Inside a rectifier module, bare conductors up to 1,600 V apart come within 2 mm of each other, and need insulation that doesn't strain the soldered chips between -40 and 110 °C. The space is a closed box, 92 x 49.5 mm inside, above a flat base; heights are from that base. Arched copper strips reach 7.4 mm, and the flexing bows of four terminals 8.3 mm. From 11.2 mm up the terminals widen, and a rigid layer must hold them there. The only way in after the box is closed is a slit of 17 x 2 mm in its top. Each of the 50,000 modules built a year needs one filling.

Silicone gel insulates, sticks to what it covers and stays soft over the whole range, so strips and bows can move in it. A rigid resin here would load the solder at each change of temperature.

The level is 11 mm above the base. That covers the strips by 3.6 mm and the bows by 2.7 mm, and stops just below the place where the terminals widen, so the rigid layer can grip their wider part.

It is poured as a liquid through the slit, freed of bubbles under vacuum, since a bubble between conductors could flash over, and then cured. The fill is about 41 cm³. By estimate it swells by 0.75 mm of level from 25 to 110 °C, so the layer above should be cured hot, on the swollen gel. Cured at 110 °C, it starts at about 11.75 mm, 0.5 mm above where the terminals begin to widen, and still takes in their wider stems and the notches in them.

CAD program (build123d, mm):

```python
"""Gel potting. The top of the base, from which the brief counts heights, is at Z = 3 here, so the gel's level of 11 is at Z = 14."""

from math import radians
from build123d import *

LENGTH = 100
WIDTH = 80
BODY_W = 54.5
TOP = 33
DRAFT = 0.75
WALL, END_WALL, ROOT_R = 2.5, 4, 0.6  # the end walls have no flange, and reach in over the baseplate to seal on it
ANVIL_R = 1.5
POCKET_AF, POCKET_H, POCKET_LEAD, WELL_D = 10.5, 5.5, 0.6, 7.5  # for ISO 4032 M6 nuts
WELL_H, BOSS_WALL = 7, 1.8
PLATE_T = 3
FOIL_T, CERAMIC_T, FOIL_R, MARGIN = 0.3, 0.63, 1, 1.5
FOIL_L, AC_FOIL_W, DC_FOIL_W, ISLAND_GAP = 39, 15, 51, 2.5
AC_TILE_X, TILE_Y = 36.5, 3.25
MINUS_W, MINUS_L = 23, 21.5  # the minus island takes the front right corner of the DC substrate
EDGE_X, EDGE_Y = DC_FOIL_W / 2, FOIL_L / 2
SPLIT_X, SPLIT_Y = EDGE_X - MINUS_W - ISLAND_GAP, MINUS_L + ISLAND_GAP - EDGE_Y
PLUS_OUTLINE = [(-EDGE_X, -EDGE_Y), (SPLIT_X, -EDGE_Y), (SPLIT_X, SPLIT_Y), (EDGE_X, SPLIT_Y), (EDGE_X, EDGE_Y), (-EDGE_X, EDGE_Y)]
FLOOR = PLATE_T + 2 * FOIL_T + CERAMIC_T
CHIP_W, CHIP_T, BUFFER_W, BUFFER_T, BUFFER_R = 14, 0.35, 11.5, 0.5, 1
PLUS_CHIP_X, PLUS_ROW_Y, MINUS_ROW_Y = 13, 8.75, -7.25
SOLDER_T = 0.1  # drawn only on the chips' two faces; the layers under substrates and feet are allowed for in the terminals' blanks
CHIP_H = CHIP_T + 2 * SOLDER_T
ANODE_H = CHIP_H + BUFFER_T  # the step between a jumper's feet, each of which stands on one more layer
JUMPER_W, JUMPER_T, JUMPER_R, JUMPER_H, JUMPER_FOOT = 11, 1, 1, 5.7, 10
AC_FOOT_X, MINUS_FOOT_X = 35, 17
PITCH, SCREW_Y, STEM_Y = 36.5, 11.5, 22
STRIP_T, TAB_HOLE = 1.5, 6.6  # for cable lugs M6, up to 5 thick and 10 from hole to nose
BEND_R, FOLD_INNER_R = 1.2, ANVIL_R  # soft copper; the fold is wider, as it is made after plating
TAB_GAP = 0.05  # stem and tab spring back from the anvil by this
AC_TAB = dict(stem_w=16, tab_w=16, tab_end=18, corner=0.8)
DC_TAB = dict(stem_w=17, tab_w=19, tab_end=19.5, corner=1.5)
BOW_W, BOW_REACH, BOW_H, TOE = 13.5, 6, 6.3, 0.25  # the foot, and the bow that spares its solder
SHOULDER_H, KEY_H, KEY_R = 10, 13.5, 1  # the stem widens, then notches key it in the epoxy
FOLD_R = FOLD_INNER_R + STRIP_T / 2
TAB_Z = TOP + TAB_GAP
FOLD_H = TAB_Z - FOLD_INNER_R - FLOOR
K_FACTOR = 0.38  # where the neutral layer of a bend lies
STRAIGHT_H = FOLD_H - 2 * SOLDER_T + radians(90) * (FOLD_INNER_R + K_FACTOR * STRIP_T)  # where the tab begins before it is folded
TAB_HOLE_AT = STEM_Y - SCREW_Y - FOLD_R
GEL_TOP = 14
AC_SCREWS = [(-PITCH, SCREW_Y), (PITCH, SCREW_Y)]
DC_SCREWS = [(-PITCH / 2, -SCREW_Y), (PITCH / 2, -SCREW_Y)]
SCREWS = AC_SCREWS + DC_SCREWS
NUTS = [Pos(*at) * Rot(0, 0, 30) for at in SCREWS]  # flats toward the end walls
POCKETS = [place * Location((0, 0, TOP), (180, 0, 0)) for place in NUTS + [Pos(0, SCREW_Y)]]  # the fifth stays empty
AC_TILES = [(-AC_TILE_X, TILE_Y), (AC_TILE_X, TILE_Y)]
CHIPS = [(-PLUS_CHIP_X, PLUS_ROW_Y), (PLUS_CHIP_X, PLUS_ROW_Y), (-AC_TILE_X, MINUS_ROW_Y), (AC_TILE_X, MINUS_ROW_Y)]
ON_FLOOR = (Align.CENTER, Align.CENTER, Align.MIN)
FOOT_MID, ANODE_MID = JUMPER_T / 2, ANODE_H + JUMPER_T / 2
SINGLE_FEET = [(0, ANODE_MID), (AC_FOOT_X - PLUS_CHIP_X, FOOT_MID)]
DOUBLE_FEET = [(-AC_TILE_X, ANODE_MID), (MINUS_FOOT_X, FOOT_MID), (AC_TILE_X, ANODE_MID)]
BOW_PATH = [(-TOE, STRIP_T / 2), (BOW_REACH, STRIP_T / 2), (BOW_REACH, BOW_H), (0, BOW_H), (0, SHOULDER_H)]


def jumper_path(feet):
    """A strip that comes down on each foot and arches between them."""
    path = []
    for x, z in feet:
        left, right = x - JUMPER_FOOT / 2, x + JUMPER_FOOT / 2
        path += [(left, JUMPER_H), (left, z), (right, z), (right, JUMPER_H)]
    return path[1:-1]


def chamber():
    # The room inside the walls, from the baseplate up
    with BuildPart() as room:
        with BuildSketch(Plane.XY.offset(PLATE_T)):
            RectangleRounded(LENGTH - 2 * END_WALL, BODY_W - 2 * WALL, 1)
        extrude(amount=TOP - WALL - PLATE_T, taper=DRAFT)
        fillet(room.edges().group_by(Axis.Z)[-1], ROOT_R)
    return room.part


def nut_pocket(wall=0):
    """Upside down: a hexagon with a lead-in, and a blind well for the screw's tip. With a wall, the boss round them."""
    with BuildPart() as pocket:
        with BuildSketch():
            RegularPolygon(POCKET_AF / 2 + wall, 6, major_radius=False)
        extrude(amount=POCKET_H + wall, taper=DRAFT)
        with BuildSketch():
            RegularPolygon(POCKET_AF / 2 + POCKET_LEAD, 6, major_radius=False)
        extrude(amount=2 * POCKET_LEAD, taper=45)
        with BuildSketch(Plane.XY.offset(POCKET_H + wall)):
            Circle(WELL_D / 2 + wall)
        extrude(amount=WELL_H, taper=DRAFT)
        fillet(pocket.edges().group_by(Axis.Z)[-1], ROOT_R + wall / 2)
    return pocket.part


def flat_piece(length, width, thickness, radius):
    with BuildPart() as piece:
        with BuildSketch():
            RectangleRounded(length, width, radius)
        extrude(amount=thickness)
    return piece.part


def ceramic(foil_w):
    return flat_piece(foil_w + 2 * MARGIN, FOIL_L + 2 * MARGIN, CERAMIC_T, FOIL_R)


def make_ac_ceramic():
    return ceramic(AC_FOIL_W)


def make_dc_ceramic():
    return ceramic(DC_FOIL_W)


def make_ac_foil():
    return flat_piece(AC_FOIL_W, FOIL_L, FOIL_T, FOIL_R)


def make_backing_foil():
    return flat_piece(DC_FOIL_W, FOIL_L, FOIL_T, FOIL_R)


def make_plus_island():
    with BuildPart() as island:
        with BuildSketch() as outline:
            Polygon(*PLUS_OUTLINE, align=None)
            fillet(outline.vertices(), FOIL_R)
        extrude(amount=FOIL_T)
    return island.part


def make_minus_island():
    return flat_piece(MINUS_W, MINUS_L, FOIL_T, FOIL_R)


def make_diode_chip():
    # Cathode below, anode on top inside a glass rim; a plain plate with its solder here
    with BuildPart() as chip:
        Box(CHIP_W, CHIP_W, CHIP_H, align=ON_FLOOR)
    return chip.part


def make_buffer_plate():
    return flat_piece(BUFFER_W, BUFFER_W, BUFFER_T, BUFFER_R)


def bent_strip(plane, path, width, thickness, radius):
    with BuildPart() as strip:
        with BuildSketch(plane):
            with BuildLine():
                FilletPolyline(*path, radius=radius + thickness / 2)
            trace(line_width=thickness)
        extrude(amount=width / 2, both=True)
    return strip.part


def make_single_jumper():
    """From an AC island to the anode of a chip on the plus island."""
    return bent_strip(Plane.XZ, jumper_path(SINGLE_FEET), JUMPER_W, JUMPER_T, JUMPER_R)


def make_double_jumper():
    """From the anodes of the chips on both AC islands to the minus island."""
    return bent_strip(Plane.XZ, jumper_path(DOUBLE_FEET), JUMPER_W, JUMPER_T, JUMPER_R)


def terminal(stem_w, tab_w, tab_end, corner, folded=True):
    """Foot, bow, stem and tab; the tab passes the slit straight and is then folded over its nut."""
    bow = bent_strip(Plane.YZ, BOW_PATH, BOW_W, STRIP_T, BEND_R)
    stem_top = FOLD_H if folded else STRAIGHT_H
    tab_plane = Plane(origin=(0, FOLD_R, TAB_Z - FLOOR)) if folded else Plane.XZ.shift_origin((0, 0, stem_top)).offset(-STRIP_T / 2)
    tab_l, step, flare = tab_end - FOLD_R, (stem_w - BOW_W) / 2, (tab_w - stem_w) / 2
    with BuildPart() as part:
        add(bow)
        with BuildSketch(Plane.XZ):
            Polygon((0, SHOULDER_H), (BOW_W / 2, SHOULDER_H), (stem_w / 2, SHOULDER_H + step), (stem_w / 2, stem_top), (0, stem_top), align=None)
            with Locations((stem_w / 2, KEY_H)):
                Circle(KEY_R, mode=Mode.SUBTRACT)
            mirror(about=Plane.YZ)
        extrude(amount=STRIP_T / 2, both=True)
        if folded:
            revolve(part.faces().sort_by(Axis.Z)[-1], Axis((0, FOLD_R, FOLD_H), (-1, 0, 0)), 90)
        with BuildSketch(tab_plane) as tab:
            Rectangle(tab_w, tab_l, align=(Align.CENTER, Align.MIN))
            chamfer(tab.vertices().group_by(Axis.Y)[-1], corner)
            if flare:
                chamfer(tab.vertices().group_by(Axis.Y)[0], flare)
            with Locations((0, TAB_HOLE_AT)):
                Circle(TAB_HOLE / 2, mode=Mode.SUBTRACT)
        extrude(amount=STRIP_T)
    return part.part


def make_ac_terminal(folded=True):
    return terminal(**AC_TAB, folded=folded)


def make_dc_terminal(folded=True):
    return terminal(**DC_TAB, folded=folded)


def copies(piece, places):
    return [place * piece for place in places]


def circuit():
    """The copies of each piece that is soldered up on the baseplate."""
    ceramic_z, island_z = PLATE_T + FOIL_T, FLOOR - FOIL_T
    layout = {
        make_ac_foil: [Pos(*at, z) for z in (PLATE_T, island_z) for at in AC_TILES],
        make_ac_ceramic: [Pos(*at, ceramic_z) for at in AC_TILES],
        make_backing_foil: [Pos(0, -TILE_Y, PLATE_T)],
        make_dc_ceramic: [Pos(0, -TILE_Y, ceramic_z)],
        make_plus_island: [Pos(0, -TILE_Y, island_z)],
        make_minus_island: [Pos(EDGE_X - MINUS_W / 2, MINUS_L / 2 - EDGE_Y - TILE_Y, island_z)],
        make_diode_chip: [Pos(*at, FLOOR) for at in CHIPS],
        make_buffer_plate: [Pos(*at, FLOOR + CHIP_H) for at in CHIPS],
        make_single_jumper: [Pos(*at, FLOOR) * Rot(0, 0, turn) for at, turn in zip(CHIPS, (180, 0))],
        make_double_jumper: [Pos(0, MINUS_ROW_Y, FLOOR)],
        make_ac_terminal: [Pos(x, STEM_Y, FLOOR) * Rot(0, 0, 180) for x, _ in AC_SCREWS],
        make_dc_terminal: [Pos(x, -STEM_Y, FLOOR) for x, _ in DC_SCREWS],
    }
    return {make: copies(make(), places) for make, places in layout.items()}


bottom = PLATE_T
top = GEL_TOP

room, inside = chamber(), sum(circuit().values(), copies(nut_pocket(BOSS_WALL), POCKETS))
with BuildPart() as layer:
    add(room)
    with Locations((0, 0, bottom)):
        Box(LENGTH, WIDTH, top - bottom, align=ON_FLOOR, mode=Mode.INTERSECT)
    add(inside, mode=Mode.SUBTRACT)

result = layer.part
```
